The tray of a sorting robot tips about this shaft, 58° and back for every parcel.

Positions run forward from the outer end of the rear bush, mm.
- Two polymer plain bushes, 8 bore and 5.5 long, sit in a steel frame: 0 to 5.5 and 113.5 to 119.
- An aluminium hub with an 8 bore fills the room between them, from 5.7 to 113.3. A set screw at 71 makes the shaft turn with it.
- Load: at its peak torque the drive puts up to 680 N on the rear bush.
- The shaft slides in from one end with the hub already in place. It must stay in even if the set screw loosens, and come out again with hand tools.
- Dry and dusty, no lubrication.
- 4,000 a year.

Dry polymer bushes last on a hard, smooth shaft, so I take hardened bar and grind it to 7.96 mm, which gives 0.04 mm of running room. Black finish without oil only slows rust, which will do in a dry place.

The shaft is one diameter all along, because it has to pass through both bushes and the hub from one end. A shallow groove near each end takes a clip. The clips stand 119.8 mm apart inside, 0.8 mm more than the bushes, so they never rub hard, and they hold the shaft if the set screw loosens. Beyond each groove 3 mm of shaft remains, 2.5 mm at full diameter and 0.5 mm of chamfer, making the shaft 127.4 mm long.

The hub supports the shaft almost up to the bush, so the 680 N acts over only 3 mm: about 41 MPa of bending. The bush sees 680 / (8 x 5.5) = 15 MPa on average. The grooves are 6 mm at their root, but lie outside the loaded length.

CAD program (FreeCAD, mm):

```python
"""Hinge shaft. Z runs forward from its rear end, 4.2 mm behind the outer end of the rear bush."""

import FreeCAD as App
import Part
from FreeCAD import Vector

FRAME_T = 2.5
CHEEK_Y = (23, 138)
HINGE_D = 8
HINGE_BUSH = (8, 10, 5.5, 15)
END_PLAY = 0.4
BUSH_FLANGE = 1
CLIP_T = 0.7
RUN_PLAY = 0.04
SHAFT_END, GROOVE_W = 3, CLIP_T + 0.1
HUB_Y = (CHEEK_Y[0] + FRAME_T + BUSH_FLANGE + END_PLAY / 2, CHEEK_Y[1] - FRAME_T - BUSH_FLANGE - END_PLAY / 2)
HINGE_SPAN = HUB_Y[1] - HUB_Y[0] + 2 * HINGE_BUSH[2] + 3 * END_PLAY
HINGE_L = HINGE_SPAN + 2 * (GROOVE_W + SHAFT_END)


def ring(bore, d, z, to):
    base = Vector(0, 0, z)
    return Part.makeCylinder(d / 2, to - z, base).cut(Part.makeCylinder(bore / 2, to - z, base))


HINGE_GROOVE_D = 6

shaft = Part.makeCylinder((HINGE_D - RUN_PLAY) / 2, HINGE_L)
shaft = shaft.makeChamfer(0.5, [e for e in shaft.Edges if isinstance(e.Curve, Part.Circle)])
for z in (SHAFT_END, HINGE_L - SHAFT_END - GROOVE_W):
    shaft = shaft.cut(ring(HINGE_GROOVE_D, 2 * HINGE_D, z, z + GROOVE_W))

result = shaft
Part.show(result)
```
